Under each hinged leaf of a table, a part must guide a swinging leg to its open place, stop it there, carry the leaf on it, and keep the leg from being kicked shut until the leaf is lifted. The leg's level top is 28 mm thick, arrives sideways on a 258 mm radius and, when home, lies 3 mm below the leaf's underside; the spot is 167 mm from the leaf's hinge, where the leaf can be lifted 5.7 mm above level. It bears about 460 N downwards from a person leaning on the leaf's edge, and 85 N sideways from a kick; it is fixed from below to a 26 mm thick wooden leaf, and 4,000 are needed a year.

The leg has to slide, drop home and stay, so I put ramp, seat and stops into one acetal moulding, which slides well on wood. It is 96 × 26 mm, held by two countersunk 4 mm screws and let 1 mm into the leaf, so the screws do not take the sideways load alone.

The ramp rises at 7° to 5.5 mm below the leaf. The leg then drops into a 29 mm slot, with 1 mm of play, and bears on a floor 4 mm thick, 3 mm of it below the leaf. Over 28 × 26 mm, 460 N is only 0.6 MPa.

The keeper overlaps the leg by 2.5 mm with a square back, so a kick cannot push it up. Lifting the leaf by 5.7 mm clears it. The stop is 12 mm high and still overlaps the leg by about 3 mm with the leaf fully lifted.

Keeper and stop stand as two ribs about 3 mm thick, which avoids a heavy block that would sink. With 1° of draft on its taller faces, a plain two-plate mould makes it.

CAD program (FreeCAD, mm):

```python
"""Leaf catch. The opening gate rides under the ramp to the stop, and the leaf drops with the keeper behind the leg.

Drawn upside down: z = 0 is the leaf's underside and +z points down from it. The middle of the leg, when home, is at x = 0.
"""

from math import radians, tan
import FreeCAD as App
import Part
from FreeCAD import Vector

INSIDE_R = 7  # corners, to match the pocket routed in the leaf
FRAME_T = 28
GATE_GAP = 3  # over a leg
CATCH_L, CATCH_W, CATCH_NOSE, CATCH_LET_IN, CATCH_RIB = 96, 26, 64, 1, 3
STOP_H, KEEPER_H, KEEPER_PLAY, RAMP, DRAFT = 12, 5.5, 1, 7, 1
CATCH_HOLES, CATCH_SINK = (-28, 23), 8.6
SCREW_HOLE = 4.5

nose, stop, keeper = -CATCH_NOSE, FRAME_T / 2, -FRAME_T / 2 - KEEPER_PLAY
end, lean = nose + CATCH_L, (STOP_H - GATE_GAP) * tan(radians(DRAFT))


def prism_x(points, x, length):
    """Extrude a (y, z) profile along +x, starting at x."""
    pts = [Vector(x, y, z) for y, z in points]
    return Part.Face(Part.makePolygon(pts + pts[:1])).extrude(Vector(length, 0, 0))


def prism_y(points, y, length):
    """Extrude an (x, z) profile along +y, starting at y."""
    pts = [Vector(x, y, z) for x, z in points]
    return Part.Face(Part.makePolygon(pts + pts[:1])).extrude(Vector(0, length, 0))


profile = [
    (nose, -CATCH_LET_IN), (end, -CATCH_LET_IN), (end, GATE_GAP), (end - INSIDE_R, GATE_GAP), (stop + CATCH_RIB, STOP_H),
    (stop + lean, STOP_H), (stop, GATE_GAP), (keeper, GATE_GAP), (keeper, KEEPER_H),
    (nose + KEEPER_H / tan(radians(RAMP)), KEEPER_H), (nose, 0),
]

# drafted outline: two crossing prisms, with a quarter cone in each corner
height = 2 * STOP_H
inset = height * tan(radians(DRAFT))
bottom, top = -CATCH_LET_IN, height - CATCH_LET_IN
half_w = CATCH_W / 2
corner_y = half_w - INSIDE_R

lengthwise = prism_x(
    [(-half_w, bottom), (half_w, bottom), (half_w - inset, top), (-half_w + inset, top)],
    nose + INSIDE_R, CATCH_L - 2 * INSIDE_R,
)
crosswise = prism_y(
    [(nose, bottom), (end, bottom), (end - inset, top), (nose + inset, top)],
    -corner_y, 2 * corner_y,
)
corners = []
for x, y, angle in [
    (end - INSIDE_R, corner_y, 0),
    (nose + INSIDE_R, corner_y, 90),
    (nose + INSIDE_R, -corner_y, 180),
    (end - INSIDE_R, -corner_y, 270),
]:
    centre = Vector(x, y, bottom)
    cone = Part.makeCone(INSIDE_R, INSIDE_R - inset, height, centre, Vector(0, 0, 1), 90)
    corners.append(cone.rotated(centre, Vector(0, 0, 1), angle))
outline = lengthwise.multiFuse([crosswise] + corners).removeSplitter()

channel_w = half_w - CATCH_RIB
channel_top = channel_w + STOP_H * tan(radians(DRAFT))
channel = prism_x(
    [(-channel_w, GATE_GAP), (channel_w, GATE_GAP),
     (channel_top, GATE_GAP + STOP_H), (-channel_top, GATE_GAP + STOP_H)],
    -CATCH_L, 2 * CATCH_L,
)

catch = prism_y(profile, -CATCH_W, 2 * CATCH_W).common(outline)
catch = catch.cut(channel)  # keeper and stop stand as two ribs

sink_r = CATCH_SINK / 2  # also the depth of a 90 degree countersink to its tip
for x in CATCH_HOLES:
    hole = Part.makeCylinder(SCREW_HOLE / 2, GATE_GAP + CATCH_LET_IN, Vector(x, 0, -CATCH_LET_IN))
    sink = Part.makeCone(0, sink_r, sink_r, Vector(x, 0, GATE_GAP - sink_r))
    catch = catch.cut(hole).cut(sink)

result = catch.removeSplitter()
Part.show(result)
```
